At the back of a plate imager, this part holds the connections and supports the tail of the rear cover.
- Datum: the rear edge of the top plate, at its middle and upper face. Positions are (right seen from the front, up), in mm.
- Top plate: 256 wide, with M3 threads facing up at ±71, 11 before its rear edge.
- Control board: 120 wide, 6 above the plate, ending 4 before its edge. Its USB socket is at (-34, 13.1), its power jack, which needs an 11 mm hole, at (36, 14.1).
- Camera's USB socket: (0, 34), with M3 threads 30 apart. USB plugs need 13.5 x 12.5.
- Fan: 40 square, at (-102, 25), holes on a 32 square for 4.2 mm tapping screws.
- Switch: body 19 x 12.7, at (104, 25); it snaps into 1.5 sheet.
- Rear cover: rests 49 up, with M3 threads facing down at ±60, 7 behind the edge.
- A 100 N knock on the cover, 55 behind its front support on a 126 span, puts 44 N here.
- 200 a year.

The panel must stand on the top plate, face the rear and carry the cover. A Z of 1.5 mm sheet does all three, and this thickness suits the switch's snaps. Laser cutting makes the many openings without tooling, and 5052 folds without cracking.

The foot points forward, under the control board. Its two screws stand at ±71 mm, outside the 120 mm board, so a driver reaches them. The top flange points backward. Its two screws go up into the cover from outside, so the cover comes off first.

The flange bends under 44 N x 7.75 mm = 341 N mm. If only 20 mm of sheet works at each screw, that gives 341 / (40 x 1.5² / 6) = 23 MPa, far below yield.

Five slots, 5 mm wide with 2 mm bars between, give the fan about 710 mm² of opening. All openings stay at least 2.7 mm clear of the bends, which would distort them.

CAD program (FreeCAD, mm):

```python
"""Rear panel.

x runs right seen from the front, y to the rear and z up. The brief's datum is at (0, 272, 123).
"""

import math
import FreeCAD as App
import Part
from FreeCAD import Vector

UP = Vector(0, 0, 1)
DOWN = Vector(0, 0, -1)
REAR = Vector(0, 1, 0)
SIDES = (-1, 1)
CLEARANCE = {3: 3.4, 4: 4.5, 6: 6.6}
SHEET = 1.5
PCB = 1.6


def corners(x, z):
    return [Vector(i * x / 2, 0, j * z / 2) for i in SIDES for j in SIDES]


SLAB = 6
BOX_X = 128
BOX_REAR = 272
CEILING = 117
TOP = CEILING + SLAB
STANDOFF = 6
PANEL_TOP, PLATE_WIDTH = 172, 2 * BOX_X - 4
PANEL_OUTLINE = [
    (254, TOP),
    (BOX_REAR, TOP),
    (BOX_REAR, PANEL_TOP - SHEET),
    (284, PANEL_TOP - SHEET),
    (284, PANEL_TOP),
    (BOX_REAR - SHEET, PANEL_TOP),
    (BOX_REAR - SHEET, TOP + SHEET),
    (254, TOP + SHEET),
]
INSIDE_BENDS = [(BOX_REAR - SHEET, TOP + SHEET), (BOX_REAR, PANEL_TOP - SHEET)]
OUTSIDE_BENDS = [(BOX_REAR, TOP), (BOX_REAR - SHEET, PANEL_TOP)]
REAR_SCREWS = [Vector(s * 71, 261, TOP + SHEET) for s in SIDES]
FAN, SWITCH, COUPLER = (Vector(x, BOX_REAR, z) for x, z in ((-102, 148), (104, 148), (0, 157)))
FAN_SCREWS, COUPLER_SCREWS = corners(32, 32), [Vector(s * 15, 0, 0) for s in SIDES]
USB_X = -34
JACK_X = 36
TAIL_SCREWS = [Vector(s * 60, 279, PANEL_TOP - SHEET) for s in SIDES]


def clear(points, out, m, grip):
    """Clearance holes under screw heads that look along out."""
    return [Part.makeCylinder(CLEARANCE[m] / 2, grip, point, -out) for point in points]


def bend(sheet, places, radius):
    """Round the edges along x at the given (y, z) places."""
    edges = [
        e for e in sheet.Edges
        if any(e.CenterOfMass.distanceToPoint(Vector(0, y, z)) < 0.01 for y, z in places)
    ]
    return sheet.makeFillet(radius, edges)


def folded(outline, width):
    """Sheet with the given outline, bent at an inside radius of one thickness."""
    points = [Vector(-width / 2, y, z) for y, z in outline]
    face = Part.Face(Part.makePolygon(points + points[:1]))
    sheet = face.extrude(Vector(width, 0, 0))
    sheet = bend(sheet, INSIDE_BENDS, SHEET)
    return bend(sheet, OUTSIDE_BENDS, 2 * SHEET)


def slot(center, length, height):
    """A slot through the upright sheet, with its overall length along x."""
    r = height / 2
    a = length / 2 - r
    p1, p2 = center + Vector(-a, 0, -r), center + Vector(a, 0, -r)
    p3, p4 = center + Vector(a, 0, r), center + Vector(-a, 0, r)
    wire = Part.Wire([
        Part.LineSegment(p1, p2).toShape(),
        Part.Arc(p2, center + Vector(a + r, 0, 0), p3).toShape(),
        Part.LineSegment(p3, p4).toShape(),
        Part.Arc(p4, center + Vector(-a - r, 0, 0), p1).toShape(),
    ])
    return Part.Face(wire).extrude(REAR * -SHEET)


def window(center, width, height, radius=0):
    """A rectangular opening through the upright sheet."""
    box = Part.makeBox(width, SHEET, height, center - Vector(width / 2, SHEET, height / 2))
    if radius:
        edges = [e for e in box.Edges if abs(e.CenterOfMass.y - (center.y - SHEET / 2)) < 0.01]
        box = box.makeFillet(radius, edges)
    return box


board = TOP + STANDOFF + PCB
panel = folded(PANEL_OUTLINE, PLATE_WIDTH)

cuts = clear(REAR_SCREWS, UP, 3, SHEET)
cuts += clear(TAIL_SCREWS, DOWN, 3, SHEET)
cuts += clear([COUPLER + p for p in COUPLER_SCREWS], REAR, 3, SHEET)
cuts += clear([FAN + p for p in FAN_SCREWS], REAR, 4, SHEET)
for z in (-14, -7, 0, 7, 14):
    cuts.append(slot(FAN + Vector(0, 0, z), 2 * math.sqrt(18**2 - z**2), 5))
cuts.append(window(SWITCH, 19.2, 12.9))
for center in (COUPLER, Vector(USB_X, BOX_REAR, board + 5.5)):  # USB type B
    cuts.append(window(center, 13.5, 12.5, 1))
cuts.append(Part.makeCylinder(11 / 2, SHEET, Vector(JACK_X, BOX_REAR, board + 6.5), -REAR))

result = panel.cut(cuts)
Part.show(result)
```
